This leg stands a drone's inspection arm on a steel wall and tells the drone that it has landed. Datum: y back from the wall, z up from the leg's lower end, x from its middle plane, positive toward the arm, in mm.

- Two feet, at least 65 apart between centres, each with a 6 × 3 magnet. The pair may hold about 3 N, so that the drone can pull away.
- Beam pad at y = 46.5, 3 thick, x from -6 to 9, z from 44.5 to 62. M3 screws at x = -2.5, z = 48 and 56.5; a 3 mm locating hole at x = 4.5, z = 48.
- Push button, 7 across and 20 long with its thread, at x = 3.5, z = 60.5. Its cap must stand 1 ahead of the feet, set on assembly. Its wires are already soldered.
- A servo passes above z = 71, behind y = 49. The brush motor swings past beyond x = 11.3.

One foot can take 20 N backward. Rust dust and gel. 60 needed yearly.

A clamp, pockets and a hollow body in one piece, at 60 a year, suit printed PA12.

The leg is a C, 90 mm high and 15 mm wide, with feet 75 mm apart and slanted limbs back to the beam. The limbs are about 10.6 mm deep with 1.2 mm walls. A 20 N landing bends them with at most 0.45 N m, and the back of the C with 0.72 N m at the tie slot, where about 8 × 14 mm is left. Both come to about 3 MPa, so solid nylon would only add mass. Two 5 mm holes in each hollow let the powder out. It stays solid round the beam's inserts. The upper hollow has its two in the side toward the arm, since in its back they would face up and let rust dust and gel run in. One is at its floor, as a drain. The button's bore would break 3 mm into this hollow and let the dirt reach the soldered contacts, so the boss runs on into the hollow and keeps at least 2.4 mm of nylon round and behind the bore. The slit and the wire hole still open into the bore, so coat the contacts with neutral-cure silicone before the button goes in.

- The magnets slide in from below and are glued, behind 1.5 mm of nylon that weakens their pull.
- A recess and a printed peg locate the beam pad.
- The button sits in a 7.1 mm bore with a slit and an M2.5 clamp screw. It is slid to depth and clamped, and its wires are laid in through the slit.
- The ribbed tab on top is only 9 mm long, to pass under the servo.

There is also a spare M3 boss and a slot for a cable tie.

The part in build123d (millimetres):

```python
"""Far leg, one of two. X, Y and Z here are the brief's y, z and x."""

import math
from build123d import *

def polar(radius, angle, about=(0, 0)):
    return (about[0] + radius * math.cos(math.radians(angle)), about[1] + radius * math.sin(math.radians(angle)))


def heading(start, end):
    return math.degrees(math.atan2(end[1] - start[1], end[0] - start[0]))


CLEAR = {2: 2.4, 2.5: 2.9, 3: 3.4}  # ISO 273 medium
INSERT_D = {2: 3, 2.5: 3.5, 3: 4}
INSERT_HOLE = 5.5
LEAD_IN, PRINT_GAP = 0.3, 0.3
SPAN, LEG_H, FOOT = 110, 90, 15
HEEL, INSTEP = 14, 14.5
LEG_FRONT, LEG_BACK, KNEE_IN, KNEE_OUT = 32, 46, 31, 29.5
SEAT_Y, SEAT_Z = 48.5, 44
LEG_WALL, SOLID_Z, SOLID_Y, POWDER_HOLE = 1.2, (41.5, 45, 60), 39.5, 5  # the legs are hollow but round the tie slot and the inserts
UPPER_HOLES = ((36.3, 47.4), (13, 82.5))  # the upper hollow's powder holes; the first drains its floor
TAB_ROOT = (46.5, 60.5)
TAB_LEAN = 22
TAB_T = 3
FAR_TAB_L = 9  # it passes under the swing servo
RIB_PITCH, RIB_R, RIB_START, TAB_HOLE = 2.1, 0.7, 3, 2
TIE_Z, TIE_W, TIE_H, GROOVE_Y = 43.3, 6, 1.2, 36
MAGNET_D, MAGNET_T, MAGNET_SKIN = 6, 3, 1.5  # the four of both legs pull 6.6 N on bare steel, so the drone backs off with its 10 N
BOSS_X, BOSS_D, BOSS_Y, BOSS_RISE = -44, 12, 10.5, 15.5
BUTTON_BORE = 7.1
BUTTON_Z, SPARE_Z = LEG_H / 2 + BOSS_RISE, LEG_H / 2 - BOSS_RISE
SLIT_W, SLIT_ANGLE, SLIT_L, JAW_HALF, JAW_W, JAW_SCREW = 1.2, 28, 19, 4.6, 7, (7.3, 8.5)  # the wires are laid in through the boss's slit
BEAM_FACE = 46.5
BEAM_TOP = 62
PAD_X = (38.5, 53.5)
PAD_T = 3
LEG_SCREW_X, LEG_SCREW_Z, LEG_PEG, LEG_PEG_D = 50, (48, 56.5), (43, 48), 3
ON_BASE = (Align.CENTER, Align.CENTER, Align.MIN)
UNDER = (Align.CENTER, Align.CENTER, Align.MAX)


def leg_profile():
    lower = [(LEG_FRONT, KNEE_IN), (INSTEP, FOOT), (0, FOOT), (0, 0), (HEEL, 0), (LEG_BACK, KNEE_OUT)]
    with BuildSketch() as profile:
        Polygon(*lower, *((y, LEG_H - z) for y, z in reversed(lower)), align=None)
    return profile.sketch


def leg_rooms():
    """The two hollows of a leg, each with two powder holes: the lower one's in its back, the upper one's in its side, so that they don't face up."""
    slope = heading((HEEL, 0), (LEG_BACK, KNEE_OUT))
    with BuildPart() as rooms:
        with BuildSketch():
            add(leg_profile())
            offset(amount=-LEG_WALL)
            Rectangle(MAGNET_SKIN + MAGNET_T + LEG_WALL, LEG_H, align=Align.MIN, mode=Mode.SUBTRACT)
            for front, top in zip((0, SOLID_Y), SOLID_Z[1:]):
                with Locations((front, SOLID_Z[0])):
                    Rectangle(LEG_BACK, top - SOLID_Z[0], align=Align.MIN, mode=Mode.SUBTRACT)
        extrude(amount=FOOT / 2 - LEG_WALL, both=True)
        with Locations(*(Plane((*polar(run, slope, (HEEL, 0)), 0), z_dir=(*polar(1, slope + 90), 0)) for run in (6, 32))):
            Cylinder(POWDER_HOLE / 2, 2 * LEG_WALL + 1)
        with Locations(*((*p, FOOT / 2) for p in UPPER_HOLES)):
            Cylinder(POWDER_HOLE / 2, 2 * LEG_WALL + 1)
    return rooms.part


def leg_body(outer, tab):
    """The C of a leg, about its middle plane. outer: the side (1 or -1) that faces away from the arm."""
    across = lambda x: outer * (x - (SPAN - FOOT) / 2)
    with BuildPart() as leg:
        extrude(leg_profile(), FOOT / 2, both=True)
        fillet([e for e in leg.edges() if e.center().X < LEG_BACK - 1], 0.6)
        # seat for the beam, and the ribbed grip with its eye
        with BuildSketch():
            with Locations((LEG_BACK - 1, SEAT_Z)):
                Rectangle(SEAT_Y - LEG_BACK + 1, TAB_ROOT[1] - SEAT_Z, align=Align.MIN)
            with Locations(Location(TAB_ROOT, -TAB_LEAN)):
                with Locations((0, -2)):
                    Rectangle(TAB_T, tab + 2, align=(Align.MAX, Align.MIN))
                with Locations(*((-TAB_T, tab - 1 - k * RIB_PITCH) for k in range(round((tab - RIB_START) / RIB_PITCH)))):
                    Circle(RIB_R)
        extrude(amount=FOOT / 2, both=True)
        with Locations(Plane((*polar(tab - 2, 90 - TAB_LEAN, TAB_ROOT), -outer), z_dir=(*polar(1, -TAB_LEAN), 0))):
            Cylinder(TAB_HOLE / 2, 3 * TAB_T, mode=Mode.SUBTRACT)
        # slot and groove for a cable tie
        with Locations((LEG_FRONT - 1, TIE_Z, 0)):
            Box(LEG_BACK - LEG_FRONT + 2, TIE_H, TIE_W, align=(Align.MIN, Align.CENTER, Align.CENTER), mode=Mode.SUBTRACT)
        with Locations((GROOVE_Y, TIE_Z, outer * FOOT / 2)):
            Box(FOOT, TIE_H, 2, align=(Align.MIN, Align.CENTER, Align.CENTER), mode=Mode.SUBTRACT)
        # magnet pockets, open from below
        with BuildSketch(Plane.YZ.offset(MAGNET_SKIN)):
            with Locations((FOOT / 2, 0), (LEG_H - FOOT / 2, 0)):
                Circle(MAGNET_D / 2 + 0.1)
                Rectangle(FOOT / 2 + 1, MAGNET_D + 0.2, align=(Align.MAX, Align.CENTER))
        extrude(amount=MAGNET_T + 0.2, mode=Mode.SUBTRACT)
        # recess, peg and insert holes for the beam
        with Locations((BEAM_FACE, BEAM_TOP + PRINT_GAP, across(PAD_X[1] + 0.2 - FOOT / 2))):
            Box(PAD_T, BEAM_TOP + PRINT_GAP - SEAT_Z, FOOT, align=(Align.MIN, Align.MAX, Align.CENTER), mode=Mode.SUBTRACT)
        with Locations(Plane((BEAM_FACE, LEG_PEG[1], across(LEG_PEG[0])), z_dir=(1, 0, 0))):
            Cylinder(LEG_PEG_D / 2 - 0.1, PAD_T - 1, align=ON_BASE)
        with Locations(*(Plane((BEAM_FACE, z, across(LEG_SCREW_X)), z_dir=(1, 0, 0)) for z in LEG_SCREW_Z)):
            Cylinder(INSERT_D[3] / 2, INSERT_HOLE, align=UNDER, mode=Mode.SUBTRACT)
    return leg.part


BOSS_ACROSS = BOSS_X + (SPAN - FOOT) / 2
SLIT = Location(Plane((BOSS_Y, BUTTON_Z, BOSS_ACROSS), x_dir=(0, *polar(-1, 90 - SLIT_ANGLE)), z_dir=(1, 0, 0)))  # X runs out through the slit, Z back
JAW_HEAD, JAW_INSERT = (SLIT * Pos(JAW_SCREW[0], side * JAW_HALF, JAW_SCREW[1]) * Rot(-90 * side, 0, 0) for side in (1, -1))

with BuildPart() as leg:
    add(leg_body(-1, FAR_TAB_L))
    add(leg_rooms(), mode=Mode.SUBTRACT)  # before the bosses, so that the button's boss walls its bore off from the hollow
    with BuildSketch(Plane.YZ.offset(BOSS_Y)):
        with Locations((BUTTON_Z, BOSS_ACROSS), (SPARE_Z, BOSS_ACROSS)):
            Circle(BOSS_D / 2)
    extrude(amount=LEG_FRONT + 2 - BOSS_Y)
    with Locations(Plane((BOSS_Y, SPARE_Z, BOSS_ACROSS), z_dir=(-1, 0, 0))):
        CounterSinkHole(INSERT_D[3] / 2, INSERT_D[3] / 2 + 0.5, INSERT_HOLE + 1, 90)
    # jaws, slit and wire hole of the button's clamp
    with Locations(SLIT * Pos(0, 0, JAW_SCREW[1])):
        Box(JAW_SCREW[0] + JAW_W / 2, 2 * JAW_HALF, JAW_W, align=(Align.MIN, Align.CENTER, Align.CENTER))
    with Locations(SLIT):
        Box(BOSS_D, SLIT_W, SLIT_L, align=(Align.MIN, Align.CENTER, Align.MIN), mode=Mode.SUBTRACT)
    with Locations(SLIT * Pos(0, 0, SLIT_L) * Rot(0, 90, 0)):
        Cylinder(1.5, BOSS_D, align=ON_BASE, mode=Mode.SUBTRACT)
    with Locations(JAW_HEAD):
        Cylinder(CLEAR[2.5] / 2, JAW_HALF, align=UNDER, mode=Mode.SUBTRACT)
    with Locations(JAW_INSERT):
        Cylinder(INSERT_D[2.5] / 2, JAW_HALF, align=UNDER, mode=Mode.SUBTRACT)
    with Locations(Plane((BOSS_Y, BUTTON_Z, BOSS_ACROSS), z_dir=(-1, 0, 0))):
        CounterSinkHole(BUTTON_BORE / 2, BUTTON_BORE / 2 + LEAD_IN, SLIT_L + 2, 90)

result = leg.part
```
